When a robot's elbow bends fully, the upper arm's face comes within 25.5 mm of the hard edge of the forearm's cover, and a visitor's finger may be in between. This part closes that gap to the eye and must fold away under the finger. The cover offers a recess along the edge, 14 mm long, 106 mm wide and 2 mm deep, and the part should lie flush with its white surface. It is used indoors, and two are needed a year.

It has to look like cover and feel like nothing, so it is a plain flap of white EPDM rubber sheet, cut by laser. No mould is worth making for two pieces.

The flap is 39 mm long: 14 mm glued into the recess and 25 mm free. That leaves about 0.5 mm to the upper arm at full bend, so the gap is closed but nothing rubs. It is 105.6 mm wide, 0.2 mm clear at each end of the recess.

Its 2 mm thickness fills the recess flush and is still limp. With a modulus of about 5 MPa and a second moment of 105.6 × 2³ / 12 = 70 mm⁴, bending the free end by 10 mm takes 3 × 5 × 70 × 10 / 25³ = 0.7 N. A finger hardly feels that. The glued edge does all the holding, so there are no screws near the pinch point.

The model, in build123d:

```python
"""Elbow lip. The soft end of the forearm's top: it folds away under a finger as the elbow closes."""

from build123d import *

ARM_W = 100
LIP, LIP_LAP, LIP_T = (ARM_W / 2 + 3, ARM_W / 2 + 28), 14, 2  # along the forearm; the hard edge stays 25 clear of the upper arm


def slab(length, width, z0, z1, at=(0, 0), mode=Mode.ADD):
    with Locations((*at, (z0 + z1) / 2)):
        Box(length, width, abs(z1 - z0), mode=mode)


with BuildPart() as lip:  # flush and white like the cover
    slab(LIP[1] + LIP_LAP - LIP[0], ARM_W + 5.6, 0, LIP_T, ((LIP[0] + LIP[1] + LIP_LAP) / 2, 0))

result = lip.part
```
